- Function: turns a tube that carries one rotor of a toy drone, at 3,140 rpm with 4.9 mN m, at most 6.5 mN m.
- Datum: the tube's axis, and the face on which the gear below may bear, at 0.
- Driving pinion: 9 teeth, module 0.3, 20 degrees, profile shift +0.4, 13.5 mm from the axis, from 0.1 to 2.9 mm high.
- Tube: 2.5 mm outside, 1.7 mm inside, its end at 0.7 mm height, with a notch 1 mm wide and 1.3 mm long in one side. A 1.5 mm shaft turns the other way inside it.
- Below: another gear's hub at -0.1 mm, which pushes up with part of the lift. Above: a brass flange, 4.8 mm across, at 2.7 mm, which takes all of it, about 0.55 N.
- Opposite the driving pinion, a second pinion reaches in to radius 11.7 mm, up to 0.4 mm high. Its 1 mm shaft goes on upward, 13.5 mm from the axis.
- Light and quiet, with a trace of grease. 100,000 a year.

The centre distance settles the teeth: 2 x 13.5 / 0.3 - 9 = 81. The pinion's shift of +0.4 is balanced by -0.4 here, and the teeth are thinned by 0.08 mm for backlash.

The tooth force is only 4.9 / 12.15 = 0.4 N, so a moulded acetal wheel with a 1.2 mm face does, and acetal slides well on the brass. The rim lies from 0.9 to 2.1 mm, which leaves 0.5 mm over the second pinion. Its tip radius of 12.3 mm clears that pinion's shaft. The web is thinned to 0.8 mm and has five 6.2 mm holes to save weight.

The hub, 4.4 mm across and 2.6 mm high, carries the lift from face to face. The tube is pressed 1.9 mm deep into a bore 0.06 mm under its size. A key, 0.8 mm wide and 0.7 mm high, stands in the tube's notch in case the press slips. Below the seat, a 1.7 mm bore lets the inner shaft through.

The model, in CadQuery:

```python
"""Upper gear."""

from math import acos, cos, degrees, pi, radians, sin, tan
import cadquery as cq

PLAY = 0.2  # between mouldings that slide or turn
MODULE = 0.3
GEAR_TEETH = 81
SHIFT = 0.4
BACKLASH = 0.08
PRESSURE = radians(20)
TUBE_D = 2.5
TUBE_WALL = 0.4
NOTCH_WIDE = 1
KEY_LONG = 0.7
TUBE_PRESS = 0.06
END_PLAY = 0.1
GEAR_FACE = 1.2
GEAR_WEB = 0.8
GEAR_HUB_D = 4.4
GEAR_HUB = 2.6
UPPER_GEAR_Z = 72.3
FRAME_Z = 74.6
BUSH_FLANGE = 0.5
UPPER_HUB_Z = FRAME_Z - BUSH_FLANGE - END_PLAY - GEAR_HUB
TUBE_Z = UPPER_HUB_Z + 0.7


def polar(r, angle):
    return r * cos(radians(angle)), r * sin(radians(angle))


def level(z):
    return cq.Workplane("XY", origin=(0, 0, z))


def teeth(plane, count, shift, thinned):
    """The outline of an involute wheel with a tooth on +x, its root outside the base circle."""
    involute = lambda a: tan(a) - a
    pitch = MODULE * count / 2
    base, tip, root = pitch * cos(PRESSURE), pitch + MODULE * (1 + shift), pitch - MODULE * (1.25 - shift)
    thick = MODULE * (pi / 2 + 2 * shift * tan(PRESSURE)) - thinned
    half = lambda r: degrees(thick / 2 / pitch + involute(PRESSURE) - involute(acos(base / r)))
    middle, step = (root + tip) / 2, 360 / count
    wheel = plane.moveTo(*polar(root, -half(root)))
    for k in range(count):
        a = k * step
        if k:
            wheel = wheel.lineTo(*polar(root, a - half(root)))
        wheel = (
            wheel.threePointArc(polar(middle, a - half(middle)), polar(tip, a - half(tip)))
            .lineTo(*polar(tip, a + half(tip)))
            .threePointArc(polar(middle, a + half(middle)), polar(root, a + half(root)))
        )
    return wheel.close()


def main_gear(rim_z):
    """On z = 0 stands its hub, without the bore."""
    rim_in = MODULE * GEAR_TEETH / 2 - 1.4
    recess = (GEAR_FACE - GEAR_WEB) / 2
    gear = teeth(level(rim_z), GEAR_TEETH, -SHIFT, BACKLASH).extrude(GEAR_FACE)
    for z in (rim_z, rim_z + GEAR_FACE - recess):
        gear = gear.cut(level(z).circle(rim_in).extrude(recess))
    windows = level(0).polarArray(6.7, 0, 360, 5).circle(6.2 / 2).extrude(GEAR_HUB)
    hub = level(0).circle(GEAR_HUB_D / 2).extrude(GEAR_HUB)
    return gear.cut(windows).union(hub)


def tube_key(z, high):
    """The key on +x that stands on the shoulder, at z, of a seat for the tube."""
    x0, x1 = TUBE_D / 2 - TUBE_WALL, TUBE_D / 2 + 0.2
    return level(z).center((x0 + x1) / 2, 0).rect(x1 - x0, NOTCH_WIDE - PLAY).extrude(high)


def make_upper_gear():
    seat_z = TUBE_Z - UPPER_HUB_Z
    return (
        main_gear(UPPER_GEAR_Z - UPPER_HUB_Z)
        .faces(">Z")
        .workplane(origin=(0, 0, 0))
        .cboreHole(TUBE_D - 2 * TUBE_WALL, TUBE_D - TUBE_PRESS, GEAR_HUB - seat_z)
        .faces(">Z")
        .edges(cq.selectors.RadiusNthSelector(0))
        .chamfer(0.2)
        .union(tube_key(seat_z, KEY_LONG))
    )


result = make_upper_gear()
```
